- Sweeps grit up to 5 mm from a hard floor into the suction mouth of a small robot.
- Datum: the shaft's axis, at mid-length.
- Shaft: nickelled steel, 2.96 mm, reaching 31.3 mm to each side, smooth along the rubber. Its left end is a 3.6 mm square that is driven.
- Right end: a cap's mouth begins 26 mm from mid-length, with a bore of 6.4 mm. A bush starts 27.5 mm out and must be kept free of hair.
- Side faces of the mouth: 26 mm to each side.
- Floor: 11 mm below the axis. Chamber: walls 11.8 mm ahead and 12.7 behind, roof 12.1 above.
- Air enters from the floor and leaves through a window in the middle of the rear wall, 26 mm wide.
- 1,000 rpm, 5 mN m.
- Dust, hair, some damp; taken out for cleaning.
- 50,000 a year.

It has to touch the floor all the time yet ask for little torque, so the sweeping edges are soft fins. I mould them in TPE of 40 Shore A, straight over the shaft.

On a smooth shaft the rubber can slip: TPE does not bond to nickel, and only the rubber's shrinkage would pass on the 5 mN m, which is 3.4 N at the shaft's surface. So I ask the shaft's designer for a straight knurl, rolled before the nickel goes on: twelve ridges, 0.2 mm proud, over the middle 40 mm. The rubber's bore has the grooves to match. The ridges offer 96 mm² of flank, on which the torque presses with only 0.03 N/mm². The rubber also closes round their ends, so it can't creep along the shaft. The knurl stops 7.5 mm short of the bush, which still runs on smooth steel.

Four fins reach 11.3 mm from the axis and wipe the floor by 0.3 mm. The core is only 4.2 mm in radius, so 7.1 mm of depth between fins takes the 5 mm grit.

Each fin is a shallow V whose ends lead its middle by 4 mm. That moves dirt inward, to the 26 mm window.

Closed fins would block the air, so each has two notches about 5 mm wide and 3.5 deep. On neighbouring fins they sit at 5 and at 13 mm from the middle; what one leaves, the next sweeps.

The mould opens in four quarters, each leaving along its fin, and so the fins thin toward their tips.

The rubber is 51 mm long, 0.5 mm clear of each side face. At the right a 5.7 mm neck runs 1.1 mm into the cap's mouth and keeps hair from the bush.

The model, in FreeCAD:

```python
"""Roller. Its axis is y; four fins of 40 Shore A in a V, whose ends lead, sweep the dirt to the middle."""

import math
import FreeCAD as App
import Part
from FreeCAD import Vector

BUSH_D, BUSH_OD = 3, 6  # sintered bush 3 x 6 x 4
Z_ROLLER = 11
ROLLER_HALF = 25.5
FIN_WIPE = 0.3
R_ROLLER = Z_ROLLER + FIN_WIPE  # the soft fins wipe the floor
ROLLER_SHAFT_D = BUSH_D - 0.04
ROLLER_END = 31.3
KNURL, KNURL_HALF, RIDGES = 0.2, 20, 12  # the shaft's straight knurl keys the rubber: height, half its length, and number of ridges


def taper(plan, z0, z1, angle):
    """Extrudes a plan from z0 to z1, narrowing toward z1."""
    inset = abs(z1 - z0) * math.tan(math.radians(angle))
    base = [Vector(x, y, z0) for x, y in plan]  # counterclockwise
    top = []
    for i, p in enumerate(base):
        a = p - base[i - 1]
        b = base[(i + 1) % len(base)] - p
        m = Vector(-a.y, a.x, 0).normalize()
        n = Vector(-b.y, b.x, 0).normalize()
        top.append(p + (m + n) * (inset / (1 + m.dot(n))) + Vector(0, 0, z1 - z0))
    loops = [base, top] + [[base[i - 1], base[i], top[i], top[i - 1]] for i in range(len(base))]
    faces = [Part.Face(Part.makePolygon(loop + loop[:1])) for loop in loops]
    return Part.Solid(Part.Shell(faces))


def block(x0, x1, y0, y1, z0, z1, angle):
    """A drafted block or pocket with these sides at z0."""
    return taper([(x0, y0), (x1, y0), (x1, y1), (x0, y1)], z0, z1, angle)


def pin(d, z0, z1):
    """A cylinder on the roller's axis, with z0 and z1 measured toward -y."""
    return Part.makeCylinder(d / 2, z1 - z0, Vector(0, 0, z0)).rotated(Vector(), Vector(1, 0, 0), 90)


R_ROLLER_BODY, FIN_SWEEP, FIN_T = 4.2, 2, 1.1
FIN_NOTCHES, FIN_NOTCH = (5, 13), (5, 3.5)  # let the air past the fins; those of the next fin lie elsewhere, so that the whole width is swept

end, t = ROLLER_HALF - 0.2, FIN_T / 2
plan = [(FIN_SWEEP - t, -end), (FIN_SWEEP + t, -end), (t - FIN_SWEEP, 0), (FIN_SWEEP + t, end), (FIN_SWEEP - t, end), (-FIN_SWEEP - t, 0)]
fin = taper(plan, 2.8, R_ROLLER + 0.5, 1.3).common(pin(2 * R_ROLLER, -ROLLER_HALF, ROLLER_HALF))
notch = block(-4, 4, -FIN_NOTCH[0] / 2 - 0.2, FIN_NOTCH[0] / 2 + 0.2, R_ROLLER + 1, R_ROLLER - FIN_NOTCH[1], 3)

fins = []
for k in range(4):
    notches = [notch.translated(Vector(0, s * FIN_NOTCHES[k % 2], 0)) for s in (1, -1)]
    fins.append(fin.cut(notches).rotated(Vector(), Vector(0, 1, 0), 90 * k))

roller = pin(2 * R_ROLLER_BODY, -ROLLER_HALF, ROLLER_HALF)
collar = pin(BUSH_OD - 0.3, ROLLER_HALF, ROLLER_HALF + 1.6)  # runs in the end cap's mouth, and keeps hair from the bush
roller = roller.multiFuse([collar] + fins)
roller = roller.cut(pin(ROLLER_SHAFT_D, -ROLLER_END, ROLLER_END))

# grooves that the knurl leaves in the bore
groove = block(-0.35, 0.35, -KNURL_HALF, KNURL_HALF, ROLLER_SHAFT_D / 2 - 0.1, ROLLER_SHAFT_D / 2 + KNURL, 45)
roller = roller.cut([groove.rotated(Vector(), Vector(0, 1, 0), 360 * k / RIDGES) for k in range(RIDGES)])

result = roller
Part.show(result)
```
